This axle carries the hook that anchors the breaker's closing toggle. The hook turns 39° on it each time the breaker trips.

Measure from the middle between the mechanism's two side plates. The plates' inner faces are 36 mm to each side; they are 4 mm thick, with 8 mm holes, and other parts run close outside them. The hook is a pair of plates with 10 mm bores, 3.5 to 7.5 mm from the middle on each side. Loose sleeves with a 10.2 mm bore fill the space from there to the side plates and keep the hook central. A light spring's eye hangs round the middle.

In a fault the toggle pushes on the hook with an estimated 2.5 kN and the latch with 2.3 kN, 94° apart. Together that puts 3.3 kN on the axle, still to be tested. It has to last 8,000 operations without regreasing. We need 3,000 a year.

Bending governs here, because the hook sits in the middle of a long span. Each of its plates loads the axle with 1.65 kN, 32.5 mm from the middle of the side plate's hole: 54 N·m. On 9.94 mm that is 32 × 54,000 / (π × 9.94³) = 560 MPa. Hardened and tempered 42CrMo4 yields at about 900 MPa; mild steel would stay bent.

The axle is therefore plain between the side plates. A clip groove beside the hook would cut it to about 8 mm, where 50 N·m gives 1,000 MPa even before the notch is counted. The sleeves locate the hook instead.

The ends step down to 7.94 mm for the plates' holes. The shoulders, 71.8 mm apart, trap the axle between the plates with 0.1 mm of play at each end, so it needs no fastener. At 80 mm overall it ends flush outside.

It is turned from bar, and ground after hardening so that the hook runs with 0.06 mm of clearance.

The part in OpenSCAD (millimetres):

```openscad
// Hook axle.

$fn = 96;

RUN = 0.06;
PLATE_IN = 36;
PLATE_T = 4;
PLATE_OUT = PLATE_IN + PLATE_T;
HOOK_AXLE_D = 10;

d = HOOK_AXLE_D;
edge = 0.3;
shoulder = PLATE_IN - 0.1;
r_mid = (d - RUN) / 2;
r_end = (d - 2 - RUN) / 2;

// A turned body along the x axis. Both ends are chamfered.
rotate([0, 90, 0])
    rotate_extrude()
        polygon([
            [0, -PLATE_OUT],
            [r_end - edge, -PLATE_OUT],
            [r_end, -PLATE_OUT + edge],
            [r_end, -shoulder],
            [r_mid, -shoulder],
            [r_mid, shoulder],
            [r_end, shoulder],
            [r_end, PLATE_OUT - edge],
            [r_end - edge, PLATE_OUT],
            [0, PLATE_OUT]
        ]);
```
